A servo's crank raises and lowers a small cradle through this link. Any slack in it shows up about four times larger at a writing tip, so the fit counts more than the strength.

What it has to do:
- Join two dry bushes, 40 mm apart. The crank's bush is 4.5 mm outside, the cradle's 5.5 mm; both are 3 mm long and must sit square and without play.
- Push with 2.5 N in normal use, and 14 N if the cradle is blocked and the servo stalls. Near the top of the lift, where the 13 mm crank comes into line with the link, a stall pushes harder.
- Swing through about 60° at the crank, some thousand times a day.
- Fit between washers 3.4 mm apart at the crank end.

The clock stands in a dry room. One link a year is all that is needed.

The bushes do the running, so the link only has to hold them at the right distance. I laser-cut it from 3 mm MDF: as thick as the bushes are long, and 0.4 mm less than the room at the crank.

A laser leaves a slightly tapered edge, which would set a bush askew. Both seats are therefore drilled and reamed, 0.03 mm over the bush, just enough for glue.

The bar is 5 mm wide. Each eye has 2.25 mm of wall round its bush, so the eyes are 9 and 10 mm across. The weakest section is beside a seat: (9 - 4.53) x 3 = 13.4 mm². At 14 N that is 1 MPa, little for MDF. A jam near the top can give more than ten times as much, and has to be tested. The bar is too short and thick to buckle at 14 N. The narrow bar between round eyes also keeps the link light.

The part in FreeCAD (millimetres):

```python
"""Lift link."""

import FreeCAD as App
import Part
from FreeCAD import Vector

SHEET = 3
BUSH, CRANK_BUSH = (4, 5.5), (3, 4.5)  # ISO 3547 bore and outside, as long as the sheet is thick
GLUE_GAP = 0.03
LIFT_LINK = 40
LINK_WIDTH = 5
LINK_EYE_WALL = 2.25
LINK_BUSHES = [(0, CRANK_BUSH[1]), (LIFT_LINK, BUSH[1])]

link = Part.makeBox(LIFT_LINK, LINK_WIDTH, SHEET, Vector(0, -LINK_WIDTH / 2, 0))
for x, bush in LINK_BUSHES:
    link = link.fuse(Part.makeCylinder(bush / 2 + LINK_EYE_WALL, SHEET, Vector(x, 0, 0)))
    link = link.cut(Part.makeCylinder((bush + GLUE_GAP) / 2, SHEET, Vector(x, 0, 0)))

result = link.removeSplitter()
Part.show(result)
```
